This body forms a welding robot's elbow and rear forearm. Datum: elbow axis, x toward the tool, y along the axis, z up. The elbow reducer (280 mm pilot, sixteen M10 on 304 mm) seats at y = −135 mm and reaches y = −60 in oil; its motor (180 mm spigot, four M12 on 215 mm) seats at y = 104. The wrist axis lies at z = −55. Three motors (130 mm spigots, 142 mm flanges, four M10 on 165 mm) enter from behind, one on that axis, two driving belts to pulleys in 85 mm bearings around it. A tube (184 mm spigot, sixteen M10 on 208 mm) joins at x = 565. Hose clamps and a hose carrier stand on top; end buffers wait 200 mm from the elbow axis. Peak elbow torque is 12.6 kN m, with the load 1.82 m out. Low mass matters; spatter and water. 800 yearly.

The shoulder carries this part, so I cast it in aluminium A356, hollow, with 11 mm walls. Sand cores suit the closed shape.

Behind the elbow it is a tall box. The motors stand one above the other at 160 mm pitch, which leaves 18 mm between flanges, on a 23 mm rear wall. The outer two pilots are 1 mm oversize, so those motors can slide to tension their belts. An inner bridge and the rear wall hold the pulley bearings.

Toward the tool the box runs out into a round tube of 214 mm. At x = 475 the peak moment is 12.6 × 1.345 / 1.82 = 9.3 kN m, and π × 101.5² × 11 mm³ of section keeps the stress at 26 MPa.

The reducer gets its own oil chamber, with a seat for a shaft seal in its floor. Flutes behind the front flange let its screws go in from the side. A cast peg meets the buffers.

CAD program (CadQuery, mm):

```python
"""Arm housing."""

import math
import cadquery as cq

X, Y, Z = cq.Vector(1, 0, 0), cq.Vector(0, 1, 0), cq.Vector(0, 0, 1)
CENTRE = ((0, 0),)


def facing(normal, x=0, y=0, z=0):
    """The plane through a point that looks along an axis."""
    return cq.Plane(cq.Vector(x, y, z), Z if abs(normal.x) > 0.9 else X, normal)


def shifted(plane, distance):
    """The plane moved along its normal."""
    return cq.Plane(plane.origin + plane.zDir * distance, plane.xDir, plane.zDir)


def polar(radius, angle, x=0, y=0):
    return x + radius * math.cos(math.radians(angle)), y + radius * math.sin(math.radians(angle))


def ring(count, circle, start=0):
    return tuple(polar(circle / 2, start + 360 * k / count) for k in range(count))


def pair(distance):
    return (-distance / 2, 0), (distance / 2, 0)


class Bolts:
    """A pattern of screws; grip is the thickness under their heads."""

    def __init__(self, name, points, size, length, grip):
        self.name, self.points, self.size, self.length, self.grip = name, points, size, length, grip


class Holes:
    """Holes that go into a plane; tool is drill or tap."""

    def __init__(self, name, plane, points, d, depth, tool="drill", thread=0):
        self.name, self.plane, self.points = name, plane, points
        self.d, self.depth, self.tool, self.thread = d, depth, tool, thread


class Seat:
    """A machined face or bore: a cylinder that stands on plane, drawn out by span along the plane's x."""

    def __init__(self, name, plane, d, height, fit=False, span=0):
        self.name, self.plane, self.d, self.height, self.fit, self.span = name, plane, d, height, fit, span


class Motor:
    """A servo motor."""

    def __init__(self, spigot, bolts):
        self.spigot, self.bolts = spigot, bolts


class Reducer:
    """A cycloidal reducer with its own main bearings: output face at z = 0, body toward +z."""

    def __init__(self, flange_to, pilot, length, case_bolts):
        self.flange_to, self.pilot, self.length, self.case_bolts = flange_to, pilot, length, case_bolts


PITCH = {3: 0.5, 4: 0.7, 5: 0.8, 6: 1, 8: 1.25, 10: 1.5, 12: 1.75, 16: 2, 18: 1.5, 20: 2.5, 24: 3, 30: 2}
CLEARANCE = {3: 3.4, 4: 4.5, 5: 5.5, 6: 6.6, 8: 9, 10: 11, 12: 13.5, 16: 17.5, 20: 22, 24: 25}
PILOT_OVER, LARGE_PILOT_OVER = 0.1, 0.2  # on milled pilots, whose bought spigots keep their size
TIGHT = 0.02
LEAD_IN = 0.8
STOCK = 4  # on the machined faces of large castings
ARM_DROP = 55
MAIN_MOTOR = Motor(180, Bolts("main motor", ring(4, 215, 45), 12, 35, 16))
WRIST_MOTOR = Motor(130, Bolts("wrist motor", ring(4, 165, 45), 10, 35, 14))
SPIGOT_DEPTH = 4
A3_REDUCER = Reducer(50, 280, 125, Bolts("A3 case", ring(16, 304, 11.25), 10, 45, 22))
OIL_PLUG = Bolts("oil plug", CENTRE, 18, 12, 0)
HOSE_CLAMP = Bolts("hose clamp", pair(100), 8, 25, 12)
CABLE_CLAMP = Bolts("cable clamp", pair(88), 8, 25, 12)
LINE_CLAMP = Bolts("line clamp", pair(54), 6, 12, 5)
CLAMP_WIDTH = 30
HEAD_Y = -179
A3_FACE_Y = -185
PORT_D = 60
A3_STOP_R = 200
A3_PEG_ANGLE = 18
ARM_ROWS = [(-194, 92, -300, 184, 18, 18), (-100, 98, -296, 178, 28, 22), (0, 100, -266, 160, 40, 30), (100, 100, -234, 122, 52, 42),
            (200, 101, -203, 84, 66, 58), (300, 103, -178, 62, 82, 78), (390, 106, -166, 54, 96, 96), (475, 107, -163, 53, 103, 103),
            (552, 107, -162, 52, 104, 104)]
ARM_WALL = 11
ARM_REAR, ARM_REAR_WALL, ARM_FRONT, ARM_FLANGE_T, TUBE_D = -190, 23, 565, 18, 232
ARM_HUB_R, ARM_HUB_Y, A3_MOTOR_Y = 168, A3_FACE_Y + A3_REDUCER.flange_to, 104
MOTOR_PITCH = 160
WRIST_MOTOR_Z = {"A4": MOTOR_PITCH - ARM_DROP, "A5": -MOTOR_PITCH - ARM_DROP, "A6": -ARM_DROP}
DRIVE_BORE, DRIVE_SHOULDER = 85, -72  # the pulleys' bearings
ARM_BOLTS = Bolts("arm flange", ring(16, 208, 11.25), 10, 35, ARM_FLANGE_T)
ARM_PILOT = 184
PILOT_LENGTH = 5
ARM_PORT_X, ARM_PORT_Y = 420, 110
ARM_OIL_ANGLE, ARM_OIL_Y = 22.5, -102
ARM_HOSE_PAD, ARM_CABLE_PAD = (328, 0, 80), (205, 0, 106)
BELT_TAKE_UP = 1  # the A4 and A5 motors slide so far in their pilots and screw holes to tension the belts
HOUSING_Z, HOUSING_TILT = 298, 4.5
SHELL_DEPTH = 58
SHELL_WALL = 3
CARRIER_T = 6
REAR_POST, FRONT_POST, POST_D = 50, 135, 25
REAR_POST_BOLTS = Bolts("rear post", ((-150, -42), (-150, 42)), 10, 80, REAR_POST + CARRIER_T)
FRONT_POST_BOLTS = Bolts("front post", ((425, 0), (470, 0)), 10, 160, FRONT_POST + CARRIER_T)
HOUSING_ON_ARM = cq.Location(cq.Vector(0, 0, HOUSING_Z), Y, HOUSING_TILT)


def outline(points, plane):
    """A closed wire through corners (u, v) or (u, v, radius)."""
    corners, ends = [cq.Vector(p[0], p[1]) for p in points], []
    for k, (point, here) in enumerate(zip(points, corners)):
        if len(point) < 3:
            ends.append((here,))
            continue
        back, on = (corners[k - 1] - here).normalized(), (corners[(k + 1) % len(corners)] - here).normalized()
        half = back.getAngle(on) / 2
        reach = point[2] / math.tan(half)
        ends.append((here + back * reach, here + (back + on).normalized() * (point[2] / math.sin(half) - point[2]), here + on * reach))
    start = ends[-1][-1]
    wire = cq.Workplane(plane).moveTo(start.x, start.y)
    for first, *arc in ends:
        wire = wire.lineTo(first.x, first.y)
        if arc:
            wire = wire.threePointArc(*arc)
    return wire.close()


def turned(points, plane):
    """Revolves corners (radius, height) about the plane's normal."""
    section = cq.Plane(plane.origin, plane.xDir, -plane.yDir)
    return outline(points, section).revolve(360, (0, 0, 0), (0, 1, 0))


def prism(points, plane, depth, taper=0):
    return outline(points, plane).extrude(depth, taper=taper)


def oblong(length, width, radius=0):
    return [(a * length / 2, b * width / 2, radius)[:3 if radius else 2] for a, b in ((1, 1), (-1, 1), (-1, -1), (1, -1))]


def pattern(profile, plane, points=CENTRE):
    """Copies of a turned feature at points of a plane."""
    feature = turned(profile, facing(Z)).solids().val()
    copies = [feature.moved(cq.Location(plane) * cq.Location(cq.Vector(u, v, 0))) for u, v in points]
    return cq.Workplane(obj=cq.Compound.makeCompound(copies))


def post(plane, d, height, points=CENTRE, draft=0):
    """Round bosses or bores; d holds at the plane, and draft widens them from there."""
    return pattern([(0, 0), (d / 2, 0), (d / 2 + abs(height) * math.tan(math.radians(draft)), height), (0, height)], plane, points)


def tapped(bolts, plane, through=0):
    """Blind, or through a wall of that thickness."""
    thread = math.ceil(through + 2.5 * PITCH[bolts.size] if through else bolts.length - bolts.grip + 1.5 * PITCH[bolts.size])
    return Holes(bolts.name, plane, bolts.points, bolts.size, thread + math.ceil(2 * PITCH[bolts.size]), "tap", thread)


def cleared(bolts, plane):
    """Clearance holes; plane lies under the heads."""
    return Holes(bolts.name, plane, bolts.points, CLEARANCE[bolts.size], bolts.grip + 1)


def drill(body, *groups):
    for holes in groups:
        r = holes.d / 2
        core = r - PITCH[holes.d] / 2 if holes.tool == "tap" else r
        wall = [(r, -holes.thread), (core, -holes.thread)] if holes.tool == "tap" else []
        point = 0.6 * core
        body = body.cut(pattern([(0, 0), (r, 0), *wall, (core, -holes.depth), (0, -holes.depth - point)], holes.plane, holes.points))
    return body


def machine(body, *seats):
    for seat in seats:
        r, top = seat.d / 2, seat.height
        if seat.span:
            tool = cq.Workplane(seat.plane).center(seat.span / 2, 0).slot2D(seat.span + seat.d, seat.d).extrude(top)
        else:
            mouth = [(r, top - LEAD_IN), (r + LEAD_IN, top)] if seat.fit else [(r, top)]
            tool = turned([(0, 0), (r, 0), *mouth, (0, top)], seat.plane)
        body = body.cut(tool)
    return body


def pad(bolts, plane, depth):
    """The cast pad under a conduit clamp."""
    return prism(oblong(2 * bolts.points[1][0] + 24, CLAMP_WIDTH + 4, 10), shifted(plane, -depth), depth)


A3_CASE_FACE = facing(-Y, y=ARM_HUB_Y)
A3_POCKET_Y = A3_FACE_Y + A3_REDUCER.length + 2
A3_MOTOR_FACE = facing(Y, y=A3_MOTOR_Y)
WRIST_MOTOR_FACES = {axis: facing(-X, ARM_REAR, 0, z) for axis, z in WRIST_MOTOR_Z.items()}
ARM_LINE = facing(X, z=-ARM_DROP)
ARM_HOSE_FACE, ARM_CABLE_FACE, ARM_LINE_FACE = facing(Z, *ARM_HOSE_PAD), facing(Z, *ARM_CABLE_PAD), facing(Y, -144, A3_MOTOR_Y, 45)
CARRIER_Z = -SHELL_DEPTH - SHELL_WALL - CARRIER_T
POST_FEET = [(bolts, cq.Plane(HOUSING_ON_ARM * cq.Location(cq.Vector(0, 0, CARRIER_Z - length))))
             for bolts, length in ((REAR_POST_BOLTS, REAR_POST), (FRONT_POST_BOLTS, FRONT_POST))]
ARM_SEATS = [Seat("A3 case face", A3_CASE_FACE, 2 * ARM_HUB_R + 4, STOCK),
             Seat("A3 case pilot", shifted(A3_CASE_FACE, -17), A3_REDUCER.pilot + LARGE_PILOT_OVER, 17, fit=True),
             Seat("A3 input seal", facing(-Y, y=A3_POCKET_Y + 8), 52, 8, fit=True),
             Seat("A3 motor face", A3_MOTOR_FACE, 276, STOCK),
             Seat("A3 motor pilot", shifted(A3_MOTOR_FACE, -SPIGOT_DEPTH), MAIN_MOTOR.spigot + PILOT_OVER, SPIGOT_DEPTH, fit=True),
             Seat("rear face", facing(-X, ARM_REAR, 0, -300), 196, STOCK, span=484),
             *[Seat("motor pilot", shifted(plane, -SPIGOT_DEPTH), WRIST_MOTOR.spigot + (PILOT_OVER if axis == "A6" else BELT_TAKE_UP), SPIGOT_DEPTH, fit=True)
               for axis, plane in WRIST_MOTOR_FACES.items()],
             Seat("A5 pulley bearing", shifted(WRIST_MOTOR_FACES["A6"], -ARM_REAR_WALL - 1), DRIVE_BORE - TIGHT, ARM_REAR_WALL + 1 - SPIGOT_DEPTH, fit=True),
             Seat("A4 pulley bearings", facing(-X, DRIVE_SHOULDER, 0, -ARM_DROP), DRIVE_BORE - TIGHT, 26),
             Seat("front face", shifted(ARM_LINE, ARM_FRONT), TUBE_D + 6, STOCK),
             Seat("front pilot", shifted(ARM_LINE, ARM_FRONT - PILOT_LENGTH - 1), ARM_PILOT, PILOT_LENGTH + 1, fit=True)]
ARM_OIL = cq.Plane(cq.Location(cq.Vector(0, 0, 0), Y, ARM_OIL_ANGLE) * cq.Location(cq.Vector(0, ARM_OIL_Y, ARM_HUB_R + 2)))
ARM_FLANGE_HEADS = facing(-X, ARM_FRONT - ARM_FLANGE_T, 0, -ARM_DROP)
ARM_HOLES = [tapped(A3_REDUCER.case_bolts, A3_CASE_FACE), tapped(MAIN_MOTOR.bolts, A3_MOTOR_FACE, through=26),
             *[tapped(WRIST_MOTOR.bolts, plane, through=ARM_REAR_WALL) for plane in WRIST_MOTOR_FACES.values()], cleared(ARM_BOLTS, shifted(ARM_LINE, ARM_FRONT)),
             tapped(HOSE_CLAMP, ARM_HOSE_FACE), tapped(CABLE_CLAMP, ARM_CABLE_FACE, through=21), tapped(LINE_CLAMP, ARM_LINE_FACE),
             *[tapped(bolts, plane) for bolts, plane in POST_FEET], tapped(OIL_PLUG, ARM_OIL, through=35)]


def arm_body(wall):
    """A tall box behind the elbow that runs out into a tube; with a wall, the room inside."""
    sections = []
    for x, half, bottom, top, low, high in ARM_ROWS:
        half, bottom, top, draft = half - wall, bottom + wall, top - wall, half * math.tan(math.radians(1.5))
        corners = [(0, bottom), (half, bottom + draft, low - wall), (half, top - draft, high - wall), (0, top), (-half, top - draft, high - wall), (-half, bottom + draft, low - wall)]
        sections.append(outline(corners, cq.Plane(cq.Vector(x, 0, 0), Y, X)).val())
    return cq.Workplane(obj=cq.Solid.makeLoft(sections))


def arm_outside():
    arm = (
        arm_body(0)
        .union(turned([(0, ARM_HUB_Y - STOCK), (ARM_HUB_R - 2, ARM_HUB_Y - STOCK), (ARM_HUB_R + 1, -20, 30), (120, 50), (0, 50)], facing(Y)))
        .union(post(shifted(ARM_LINE, ARM_FRONT - ARM_FLANGE_T), TUBE_D, ARM_FLANGE_T + STOCK))
        .union(prism(oblong(196, 196, 20), shifted(A3_MOTOR_FACE, -34), 34 + STOCK, taper=2))
        .union(post(facing(Y, ARM_PORT_X, ARM_PORT_Y, -ARM_DROP), PORT_D + 26, -20, draft=15))
        .union(pattern([(0, 0), (20, 0), (21, -34, 10), (40, -80), (41, -130), (0, -130)], facing(-Y, y=HEAD_Y + 9), [polar(A3_STOP_R, A3_PEG_ANGLE)]))  # meets the A3 buffers
        .union(post(ARM_OIL, 28, -8, draft=20))
        .union(pad(HOSE_CLAMP, ARM_HOSE_FACE, 34))
        .union(pad(CABLE_CLAMP, ARM_CABLE_FACE, 44))
        .union(pad(LINE_CLAMP, ARM_LINE_FACE, 16))
    )
    for bolts, plane in POST_FEET:
        arm = arm.union(post(plane, POST_D + 9, -24, bolts.points))
    return arm.cut(pattern([(0, 0), (9.5, 0), (9.5, 48), (0, 56)], ARM_FLANGE_HEADS, ARM_BOLTS.points))  # flutes for the flange screws


def arm_core():
    bridge = shifted(ARM_LINE, DRIVE_SHOULDER - 26)  # carries the A4 pulley
    core = (
        arm_body(ARM_WALL)
        .intersect(prism(oblong(800, 400), shifted(ARM_LINE, ARM_REAR + ARM_REAR_WALL), 650))
        .cut(post(A3_CASE_FACE, 296, A3_CASE_FACE.origin.y - A3_POCKET_Y - 12))  # the reducer's oil chamber
        .cut(prism(oblong(186, 186, 20), A3_MOTOR_FACE, -26))
        .cut(cq.Workplane(bridge).circle(54).extrude(34))
        .cut(cq.Workplane(bridge).rect(50, 220).extrude(34))
    )
    for bolts, plane in POST_FEET:
        core = core.cut(post(plane, POST_D + 3, -36, bolts.points))
    return (
        core
        .union(post(shifted(ARM_LINE, 470), 160, 130))
        .union(post(shifted(ARM_LINE, ARM_REAR - 30), 78, 170))
        .union(post(shifted(ARM_LINE, ARM_REAR - 30), 100, 60, pair(2 * MOTOR_PITCH)))
        .union(post(shifted(A3_MOTOR_FACE, 30), 56, -70))
        .union(post(facing(Y, ARM_PORT_X, ARM_PORT_Y + 25, -ARM_DROP), PORT_D, -70))
        .union(turned([(0, ARM_HUB_Y - 30), (136, ARM_HUB_Y - 30), (135, A3_POCKET_Y, 2), (21, A3_POCKET_Y), (21, -30), (0, -30)], facing(Y)))
    )


def arm_casting():
    return arm_outside().cut(arm_core())


arm = machine(arm_casting(), *ARM_SEATS)
arm = drill(arm, *ARM_HOLES)

result = arm
```
